The forearm of a robot hangs on a hollow spindle that rolls in two bearings. Stations are in mm behind the forearm's face.
- 0: forearm, pilot bore 90 x 5, eight M6 threads on 126.
- 18: front of the fixed housing; its seal, for a 95 shaft, lies at 18.5–30.5.
- 32–50 and 96–114: bearings, bore 85. The front one is pressed on; the rear one slides on from behind, for preload.
- 50–96: spacer, bore 85.1, between the bearings' inner rings. Its length is picked to set the preload.
- 114–144: gear, bore 85, keyed 8 x 22. A bush follows to 150, then an M85 x 2 nut, 16 wide, clamps the stack.
- 169–177: seal for an 80 shaft.
- Inside: a 53 mm pipe and, round it, four leads of up to 6 mm. The pipe's seal needs a 76 bore at the front.
- Peaks: 1,100 N m of bending at the front bearing, 190 N m of twist.
- 2,000 a year.

Everything but the forearm goes on from behind, so the outside steps down that way: 95 for the front seal, 85 for bearings and gear, 80 for the rear seal. Only the front bearing's seat is 85.02; the rest is 84.98, so the rear bearing slides.

The bore is 76 at the front and narrows to 70 under the gear. Kept at 76, it would leave 0.5 mm under the 4 mm keyseat; now 3.5 mm stay. At the front bearing an 85/76 tube has a section modulus of 21.8 cm³, so 1,100 N m gives 51 MPa.

42CrMo4 suits the thread and the ground seal tracks. The 146 mm flange is upset by forging, which saves turning the whole length down from its size. It ends 2 mm from the housing, so the M6 heads are sunk 7 mm deep, with 9 mm of flange under them.

CAD program (build123d, mm):

```python
"""The forearm's spindle. Z points forward and the forearm's face lies at Z = 292, so a station is 292 - Z."""

import math
from collections import namedtuple
from build123d import *

CENTRE = (0, 0)
PITCH = {3: 0.5, 4: 0.7, 5: 0.8, 6: 1, 8: 1.25, 10: 1.5, 12: 1.75, 15: 1, 16: 2, 36: 1.5}
CLEAR = {3: 3.4, 4: 4.5, 5: 5.5, 6: 6.6, 8: 9, 10: 11, 12: 13.5, 16: 18}
LEAD_IN = 0.5
DRILL_POINT = 140


def spot(side, uv, level):
    """The point at a level along an axis; uv are the other two coordinates in their order."""
    u, v = uv
    return Vector({"X": (level, u, v), "Y": (u, level, v), "Z": (u, v, level)}[side[-1]])


def sign(side):
    return -1 if side[0] == "-" else 1


def polar(radius, angle, about=CENTRE):
    return about[0] + radius * math.cos(math.radians(angle)), about[1] + radius * math.sin(math.radians(angle))


def circle_of(count, diameter, start=0.0, about=CENTRE):
    return [polar(diameter / 2, start + 360 * k / count, about) for k in range(count)]


def oblong(u0, u1, v0, v1, radius=0):
    return [(u1, v1, radius), (u0, v1, radius), (u0, v0, radius), (u1, v0, radius)]


def inward(corners):
    """The inward normal of each edge of a polygon."""
    points = [Vector(c[0], c[1]) for c in corners]
    edges = list(zip(points, points[1:] + points[:1]))
    hand = math.copysign(1, sum(a.cross(b).Z for a, b in edges))
    return [Vector(0, 0, hand).cross((b - a).normalized()) for a, b in edges], hand


def rounded(corners, inset=0.0):
    """Each corner (u, v, radius) as one point, or as start, middle and end of its arc; inset moves the edges in."""
    normals, hand = inward(corners)
    out = []
    for k, (u, v, radius) in enumerate(corners):
        a, b = normals[k - 1], normals[k]
        mitre = (a + b) / (1 + a.dot(b))
        corner = Vector(u, v) + mitre * inset
        convex = math.copysign(1, a.cross(b).Z * hand)
        r = convex * max(radius - convex * inset, 1)
        arc = [corner + (mitre - n) * r for n in (a, (a + b).normalized(), b)]
        out.append([(p.X, p.Y) for p in (arc if radius else [corner])])
    return out


def outline(axis, level, corners, inset=0.0):
    """The sketch of a polygon with round corners, square to an axis."""
    turns = [[spot(axis, p, level) for p in turn] for turn in rounded(corners, inset)]
    edges = []
    for turn, following in zip(turns, turns[1:] + turns[:1]):
        if len(turn) == 3:
            edges.append(Edge.make_three_point_arc(*turn))
        edges.append(Edge.make_line(turn[-1], following[0]))
    return Face(Wire(edges))


def prism(axis, corners, start, end, inset=0.0):
    return Solid.extrude(outline(axis, start, corners, inset), spot(axis, CENTRE, end - start))


def drum(axis, uv, steps):
    """A solid of revolution through steps of (diameter, level)."""
    rim = [(0, steps[0][1]), *steps, (0, steps[-1][1])]
    points = [spot(axis, polar(d / 2, 101, uv), level) for d, level in dict.fromkeys(rim)]
    return Solid.revolve(Face(Wire.make_polygon(points)), 360, Axis(spot(axis, uv, 0), spot(axis, CENTRE, 1)))


def rod(axis, uv, d, start, end):
    return drum(axis, uv, [(d, start), (d, end)])


def half_section(profile):
    """The sketch of a turned piece from (diameter, z) or (diameter, z, chamfer)."""
    return Face(Wire.make_polygon([(d / 2, 0, z) for d, z in chamfered(profile)]))


def chamfered(profile):
    out = []
    for k, (d, z, *size) in enumerate(profile):
        here = Vector(d / 2, z)
        beside = [Vector(p[0] / 2, p[1]) for p in (profile[k - 1], profile[(k + 1) % len(profile)])]
        out += [(round(2 * p.X, 4), round(p.Y, 4)) for p in ([here + (q - here).normalized() * size[0] for q in beside] if size else [here])]
    return out


Cut = namedtuple("Cut", "kind name side at d top floor raw", defaults=[0])


def drilled(name, side, points, d, top, floor):
    return Cut("drill", name, side, points, d, top, floor)


def counterbored(name, side, points, d, top, floor):
    return Cut("flat", name, side, points, d, top, floor)


def pilot_depth(cut):
    """How far the drill goes past a thread or a reamed hole."""
    return {"tap": 2 * PITCH.get(cut.d, 0) + 0.5, "ream": 1}.get(cut.kind, 0)


def point_length(d, angle=DRILL_POINT):
    return d / 2 / math.tan(math.radians(angle / 2))


def removed(cut):
    """The solids that a feature takes away."""
    s, d, top, floor = sign(cut.side), cut.d, cut.top, cut.floor
    if cut.kind in ("face", "pocket"):
        return [prism(cut.side, cut.at, top, floor)]
    if cut.kind == "slot":
        (u, start), (_, end) = cut.at
        return [prism(cut.side, oblong(u - d / 2, u + d / 2, start, end), top, floor).fuse(*[rod(cut.side, at, d, top, floor) for at in cut.at])]
    if cut.kind == "spigot":
        stays = drum(cut.side, cut.at[0], [(d - 2 * LEAD_IN, top), (d, top - s * LEAD_IN), (d, floor)])
        return [rod(cut.side, cut.at[0], cut.raw, top, floor).cut(stays)]
    deep = floor - s * pilot_depth(cut)
    steps = {
        "bore": [(d + 2 * LEAD_IN, top), (d, top - s * LEAD_IN), (d, floor)],
        "sink": [(d, top), (0, floor)],
        "drill": [(d, top), (d, floor), (0, floor - s * point_length(d))],
        "jig": [(d, top), (d, floor), (0, floor - s * point_length(d, 118))],
        "sized": [(d, top), (d, floor), (cut.raw, floor), (0, floor - s * point_length(cut.raw, 118))],
        "tap": [(d, top), (d, floor), (cut.raw, floor), (cut.raw, deep), (0, deep - s * point_length(cut.raw))],
    }.get(cut.kind.replace("ream", "tap"), [(d, top), (d, floor)])
    return [drum(cut.side, at, steps) for at in cut.at]


def machine(cuts):
    """Cuts the features from the part that is being built."""
    if cuts:
        add([solid for cut in cuts for solid in removed(cut)], mode=Mode.SUBTRACT)


TUBE_REAR = 292
SPINDLE_BOLTS = circle_of(8, 126, 22.5)
BACKLASH = 0.04
PRESSURE_ANGLE = 20
KEYS = {4: (4, 2.5, 1.8), 5: (5, 3, 2.3), 8: (7, 4, 3.3)}  # DIN 6885 by width: height, depth in the shaft, depth in the hub
Turned = namedtuple("Turned", "profile cuts teeth keyway", defaults=[(), None, None])


def tip(teeth):
    return teeth.module * (teeth.count + 2)


def half_tooth(module, count, radius, backlash=BACKLASH):
    """Half the angle, in degrees, that an involute tooth takes at a radius."""
    alpha, pitch = math.radians(PRESSURE_ANGLE), module * count / 2
    roll = math.acos(min(1, pitch * math.cos(alpha) / radius))
    return math.degrees((math.pi / 2 - backlash) / count + math.tan(alpha) - alpha - math.tan(roll) + roll)


def tooth_gaps(teeth, level):
    """The sketch of a ring whose inner edge is the gear's outline."""
    m, count = teeth
    root, top = m * (count / 2 - 1.25), tip(teeth) / 2
    foot = max(root, m * count / 2 * math.cos(math.radians(PRESSURE_ANGLE)))
    edges = []
    for k in range(count):
        def at(radius, hand, step=0):
            return (*polar(radius, 360 * (k + step) / count + hand * half_tooth(m, count, radius)), level)
        for hand in (-1, 1):
            edges.append(Edge.make_three_point_arc(at(foot, hand), at((foot + top) / 2, hand), at(top, hand)))
            if foot > root:
                edges.append(Edge.make_line(at(root, hand), at(foot, hand)))
        edges.append(Edge.make_three_point_arc(at(top, -1), at(top + 0.3 * m, 0), at(top, 1)))
        edges.append(Edge.make_three_point_arc(at(root, 1), at(root, 0, 0.5), at(root, -1, 1)))
    return Face(Wire.make_circle(top + 2 * m, Plane.XY.offset(level)), [Wire(edges)])


def keyway(width, d):
    return oblong(0, d / 2 + KEYS[width][2], -width / 2, width / 2)


def keyseat(width, length, d, middle):
    """DIN 6885, width P9, so that the key sits tight."""
    return Cut("slot", "keyseat", "+X", [(0, middle - (length - width) / 2), (0, middle + (length - width) / 2)], width - 0.02, d / 2 + 0.1,
            d / 2 - KEYS[width][1])


SPINDLE_KEY = (8, 22, 85, 161)
SPINDLE = Turned([(70, 110, 2), (80, 110, 1), (80, 125), (85, 125, 1.5), (85, 141), (82, 141), (82, 145), (84.98, 145), (84.98, 240), (85.02, 240), (85.02, 260),
                  (95, 260, 1), (95, 276), (146, 276, 1), (146, TUBE_REAR, 1), (89.98, TUBE_REAR), (89.98, 296, 0.5), (76, 296, 1), (76, 196), (70, 186)],
                 [counterbored("screw seats", "-Z", SPINDLE_BOLTS, 13, 276, 283),
                     drilled("screw holes", "+Z", SPINDLE_BOLTS, CLEAR[6], TUBE_REAR, 282), keyseat(*SPINDLE_KEY)])
piece = SPINDLE

with BuildPart() as part:
    revolve(half_section(piece.profile), Axis.Z)
    if piece.teeth:
        teeth, start, end = piece.teeth
        extrude(tooth_gaps(teeth, start), end - start, dir=(0, 0, 1), mode=Mode.SUBTRACT)
    if piece.keyway:
        extrude(outline("Z", 0, keyway(*piece.keyway)), 1000, both=True, mode=Mode.SUBTRACT)
    machine(piece.cuts)

result = part.part
```
